Grippers bolt to this part, the end of a 5 kg robot arm. Zero is the tool face; plus points into the arm, and angles count from the side opposite the socket.

Tool face, ISO 9409-1-50-4-M6: pilot 63 h8, 6 long; recess 31.5 H7; four M6, 6 deep, on a 50 circle at 45°; one 6 H7 hole, 6 deep, at 180° on that circle.

A ring closes the back at +28. It is 75 across, with a 53.96 pilot 1.5 long, and twelve M2.5 screws on a 63 circle, from 15° in 30° steps, reach 4.5 into your part. Inside goes a board 51 across, on 4 mm spacers, with three M2.5 screws on a 42 circle at 0, 110 and 250°. Its underside lies at +14.5. An M8 × 0.5 socket with a 10 mm flange enters at 180°, at +20.5.

34 N·m at worst, IP54, 1,500 a year.

The tool face has tight bands on three diameters, so I turn the body from solid 6061-T6 bar, then mill the holes. Anodising protects it, and the bands hold after that coat.

A 54 mm room opens to the back for the board and takes the ring's pilot. Its floor lies 10.5 mm above the tool face. That leaves 4.5 mm over the recess, and the M6 drill points end 1.4 mm short of the room. No thread breaks through this floor, so water at the tool face can't reach the board through it.

The wall round the room is 10.5 mm thick and carries the ring's M2.5 threads, 5.5 deep. Those at 165 and 195° straddle the socket's bore with about 3.2 mm of metal between. The socket seats on an 11 mm spot face. Edges at the tool face are broken, because hands meet them at every tool change.

The model, in FreeCAD:

```python
"""Tool body. The tool face lies at z = -33.5, and plus z points into the arm: add 33.5 for heights above the tool face."""

import FreeCAD as App
import Part
from FreeCAD import Vector
import math

TOOL_REACH = 94
LEAD = 0.4  # lead-in chamfer
BREAK = 0.3  # on cut edges that a hand meets
PITCH = {2.5: 0.45, 6: 1}


class SMALL:
    neck = 37.5
    face = -60.5


class TOOL:
    ring = 5.5
    room = 27
    floor = -23
    screw_r = 31.5
    socket_at = -13
    board_r = 21
    board_angles = (0, 110, 250)
    ring_thread = 5.5
    board_thread = 6.2


class ISO9409:
    """Tool face to ISO 9409-1-50-4-M6."""
    pilot = 63
    pilot_long = 6
    recess = 31.5
    circle = 50
    thread = 6
    dowel = 6
    deep = 6


TOOL_FACE = -TOOL_REACH - SMALL.face
X = Vector(1, 0, 0)
Z = Vector(0, 0, 1)


def polar(r, degrees):
    return r * math.cos(math.radians(degrees)), r * math.sin(math.radians(degrees))


def circle_of(r, angles, z=0):
    return [Vector(*polar(r, a), z) for a in angles]


def chamfered(points):
    """A closed outline of (r, z) corners; a third number chamfers its corner."""
    out = []
    for k, (r, z, *size) in enumerate(points):
        for other in (points[k - 1], points[(k + 1) % len(points)]) if size else ():
            share = size[0] / math.hypot(other[0] - r, other[1] - z)
            out.append((r + (other[0] - r) * share, z + (other[1] - z) * share))
        if not size:
            out.append((r, z))
    return out


def half_section(points):
    corners = [Vector(r, 0, z) for r, z in chamfered(points)]
    return Part.Face(Part.makePolygon(corners + corners[:1]))


def tap_drill(d):
    return round((d - PITCH[d]) * 20) / 20 if d < 4 else round(d - PITCH[d] + 0.01, 1)


def tapped(d, depth):
    """A blind thread that runs down from z = 0, with the tap drill's run-out and point."""
    core, end = tap_drill(d) / 2, depth + 1.6 * PITCH[d]
    profile = half_section([(0, 0), (d / 2, 0), (d / 2, -depth), (core, -depth), (core, -end), (0, -end - 0.6 * core)])
    return profile.revolve(Vector(0, 0, 0), Z, 360)


TOOL_SCREW_ANGLES = range(15, 360, 30)
TOOL_THREADS = circle_of(ISO9409.circle / 2, range(45, 360, 90), TOOL_FACE)
TOOL_DOWEL = Vector(-ISO9409.circle / 2, 0, TOOL_FACE)
TOOL_SOCKET = Vector(-(SMALL.neck - 1), 0, TOOL.socket_at)


def tool_body_profile():
    shoulder, recess = TOOL_FACE + ISO9409.pilot_long, ISO9409.recess / 2
    return [(0, TOOL_FACE + ISO9409.deep), (recess, TOOL_FACE + ISO9409.deep), (recess, TOOL_FACE, 0.5), (ISO9409.pilot / 2, TOOL_FACE, 0.5), (ISO9409.pilot / 2, shoulder),
            (SMALL.neck, shoulder, 1), (SMALL.neck, -TOOL.ring, 0.3), (TOOL.room, -TOOL.ring, LEAD), (TOOL.room, TOOL.floor), (0, TOOL.floor)]


body = half_section(tool_body_profile()).revolve(Vector(0, 0, 0), Z, 360)

face_thread = tapped(ISO9409.thread, ISO9409.deep).rotated(Vector(0, 0, 0), X, 180)
holes = [face_thread.translated(p) for p in TOOL_THREADS]
holes.append(Part.makeCylinder(ISO9409.dowel / 2, ISO9409.deep, TOOL_DOWEL, Z))
body = body.cut(holes)

rims = [e for e in body.Edges
        if isinstance(e.Curve, Part.Circle) and e.Curve.Radius < ISO9409.thread
        and abs(e.CenterOfMass.z - TOOL_FACE) < 1e-4]
body = body.makeChamfer(BREAK, rims)

ring_thread = tapped(2.5, TOOL.ring_thread)
board_thread = tapped(2.5, TOOL.board_thread)
holes = [ring_thread.translated(p) for p in circle_of(TOOL.screw_r, TOOL_SCREW_ANGLES, -TOOL.ring)]
holes += [board_thread.translated(p) for p in circle_of(TOOL.board_r, TOOL.board_angles, TOOL.floor)]
body = body.cut(holes)

body = body.cut(Part.makeCylinder(5.5, 2, TOOL_SOCKET, -X))
body = body.cut(Part.makeCylinder(4, 12, TOOL_SOCKET, X))  # M8 x 0.5

result = body.removeSplitter()
Part.show(result)
```
